Three of these gears share the load between an 18-tooth sun and a fixed 90-tooth ring in a flat robot joint. The teeth are module 0.6 with 20° pressure angle, and the gears' axes lie 16.2 mm from the sun's. Each runs on an 8 mm pin through a drawn-cup needle bearing, 12 mm outside and 10 mm long, between thrust washers that stand 10.4 mm apart, in a pocket 24.4 mm across. The sun delivers 10 N m at peak, and the gear turns at up to 500 rpm on its pin, in grease. Play at the joint's output, which is the carrier of the pins, may be 15 arcmin at most. That makes 1,500 gears a year.

With sun and ring given, the tooth count is (90 - 18) / 2 = 36. The gear is 10 mm wide, like its bearing, and has 0.2 mm to each washer.

A tooth carries 10 / (3 x 0.0054) = 617 N, or 617 / (10 x 0.6 x 0.38) = 271 MPa at its root. The sun loads one flank and the ring the other, so this stress reverses every turn. I use 16MnCr5, turned, hobbed and case-hardened, with the bore ground afterwards to correct distortion.

The bore is 11.986 mm, so the drawn cup is held by its press fit. Between bore and tooth root 4 mm of steel remains, three times the tooth's height, which keeps the rim stiff under the needles.

Teeth are thinned by 0.02 mm. If sun and ring are thinned alike, the output moves 0.04 / 16.2 rad = 8.5 arcmin, which leaves room for bearing play.

The part in FreeCAD (millimetres):

```python
"""Planet gear."""

import math
import FreeCAD as App
import Part
from FreeCAD import Vector


def polar(r, angle, z=0):
    return Vector(r * math.cos(math.radians(angle)), r * math.sin(math.radians(angle)), z)


def spaced(count):
    return [k * 360 / count for k in range(count)]


CUP_GRIP = 0.007
MODULE = 0.6
PRESSURE_ANGLE = 20
BACKLASH = 0.02
PLANET_TEETH = 36
PLANET_FOOT = 10.7
PLANET_H = 10
NEEDLE_R = 6
PLANET_BORE_R = NEEDLE_R - CUP_GRIP
PLANET_TIP_R = MODULE * (PLANET_TEETH / 2 + 1)
PLANET = [
    (PLANET_BORE_R, PLANET_FOOT, 0.3), (PLANET_TIP_R, PLANET_FOOT, 0.3), (PLANET_TIP_R, PLANET_FOOT + PLANET_H, 0.3), (PLANET_BORE_R, PLANET_FOOT + PLANET_H, 0.3)]


def corners(outline):
    """The outline's points, with each chamfer laid in."""
    points = []
    for k, (r, z, chamfer_size) in enumerate(outline):
        for r1, z1, _ in (outline[k - 1], outline[(k + 1) % len(outline)]):
            share = chamfer_size / math.hypot(r1 - r, z1 - z)
            points.append(Vector(r + (r1 - r) * share, 0, z + (z1 - z) * share))
    return points


def half_section(outline):
    points = corners(outline)
    return Part.Face(Part.makePolygon(points + points[:1]))


def flank(teeth, r, thinned):
    """Half the angle that an involute tooth takes at radius r."""
    pitch_r, alpha = MODULE * teeth / 2, math.radians(PRESSURE_ANGLE)
    roll = math.acos(min(1, pitch_r * math.cos(alpha) / r))
    return math.degrees((math.pi * MODULE / 2 - thinned) / (2 * pitch_r) + math.tan(alpha) - alpha - math.tan(roll) + roll)


def toothed(teeth, root, tip, thinned, z):
    start = max(root, MODULE * teeth / 2 * math.cos(math.radians(PRESSURE_ANGLE)))
    radii = (start, (start + tip) / 2, tip)
    foot = flank(teeth, start, thinned)
    edges = []
    for a in spaced(teeth):
        rising, falling = ([polar(r, a + side * flank(teeth, r, thinned), z) for r in radii] for side in (-1, 1))
        if start > root:
            edges.append(Part.makeLine(polar(root, a - foot, z), rising[0]))
        edges += [Part.Arc(*rising).toShape(),
                  Part.Arc(rising[-1], polar(tip, a, z), falling[-1]).toShape(),
                  Part.Arc(*reversed(falling)).toShape()]
        if start > root:
            edges.append(Part.makeLine(falling[0], polar(root, a + foot, z)))
        edges.append(Part.Arc(polar(root, a + foot, z), polar(root, a + 180 / teeth, z), polar(root, a + 360 / teeth - foot, z)).toShape())
    return Part.Face(Part.Wire(edges))


# The blank's seam is turned into a tooth gap, so that it splits no tooth
blank = half_section(PLANET).revolve(Vector(0, 0, 0), Vector(0, 0, 1), 360)
blank.rotate(Vector(0, 0, 0), Vector(0, 0, 1), 180 / PLANET_TEETH)

# The teeth run 1 mm past both ends of the blank
teeth = toothed(PLANET_TEETH, PLANET_TIP_R - 2.25 * MODULE, PLANET_TIP_R + 0.05, BACKLASH, PLANET_FOOT - 1)
teeth = teeth.extrude(Vector(0, 0, PLANET_H + 2))

result = blank.common(teeth)
Part.show(result)
```
